Design the handle of a hanging joystick that steers a microscope stage. The operator holds it for hours, without looking at it.

Datum: the underside of the button block above, on the stick's axis. The block is 20 × 24 and has an M10 × 1 thread, 13 deep. A rotary encoder, 16 in diameter and 14 high, must sit at the lower end with its lower face 63 below the datum. Beneath it turns a focus knob 26.5 across. The encoder's two 1 mm leads go up through the handle into the block.

Tilting takes about 2 N, but allow for a careless pull of 20 N sideways, 50 below the datum. The encoder must not turn with its knob, and it should be replaceable. Hands are often damp. One on each instrument, 60 a year.

The hand should find its place by feel, so the profile swells to about 32 near the foot, narrows to about 22 at the waist, and ends at 23 under the block. The foot is 27 across, close to the knob below it.

All of that is round, which makes it a lathe job in 6061-T6, anodised black against damp hands.

A 6 mm bore takes the leads. It opens at the foot to 16.1 × 14 for the encoder, and an M3 set screw from the rear holds that from turning and lets it be changed.

The handle screws into the block with a stud of its own, 11.5 long, so no separate fastener crowds the leads. Its weakest place is the relief under the thread, 8.4 outside and 6 inside. There 20 N × 50 makes 1,000 N mm, on 43 mm³ about 23 MPa.

The model, in CadQuery:

```python
"""Grip. z = 0 is its foot, on the stick's axis; the datum, the block's underside, is at z = 63."""

import cadquery as cq

LEAD_IN = 0.4
BUTTON_Z = 97
GRIP_Z, GRIP_THREAD, GRIP_STUD, ENCODER_D, ENCODER_H = 34, 10, 11.5, 16, 14

high = BUTTON_Z - GRIP_Z
bore = ENCODER_D + 0.1

# (diameter, z), up the outside and back down the bore
steps = [
    (bore + 2 * LEAD_IN, 0),
    (27, 0),
    (33, 14),
    (22, 38),
    (23, high),
    (GRIP_THREAD - 1.6, high),
    (GRIP_THREAD - 1.6, high + 1.6),
    (GRIP_THREAD, high + 1.6),
    (GRIP_THREAD, high + GRIP_STUD - 0.7),
    (GRIP_THREAD - 1.4, high + GRIP_STUD),
    (6, high + GRIP_STUD),
    (6, ENCODER_H),
    (bore, ENCODER_H),
    (bore, LEAD_IN),
]
points = [(d / 2, z) for d, z in steps]

profile = (
    cq.Sketch()
    .polygon(points + points[:1])
    .vertices(cq.selectors.NearestToPointSelector((33 / 2, 14, 0)))
    .fillet(25)
    .reset()
    .vertices(cq.selectors.NearestToPointSelector((22 / 2, 38, 0)))
    .fillet(60)
    .reset()
)

grip = cq.Workplane("XZ").placeSketch(profile).revolve(360, (0, 0, 0), (0, 1, 0))

# the encoder's set screw
set_screw = cq.Workplane("XZ", origin=(0, 17, ENCODER_H / 2)).circle(3 / 2).extrude(17)

result = grip.cut(set_screw)
```
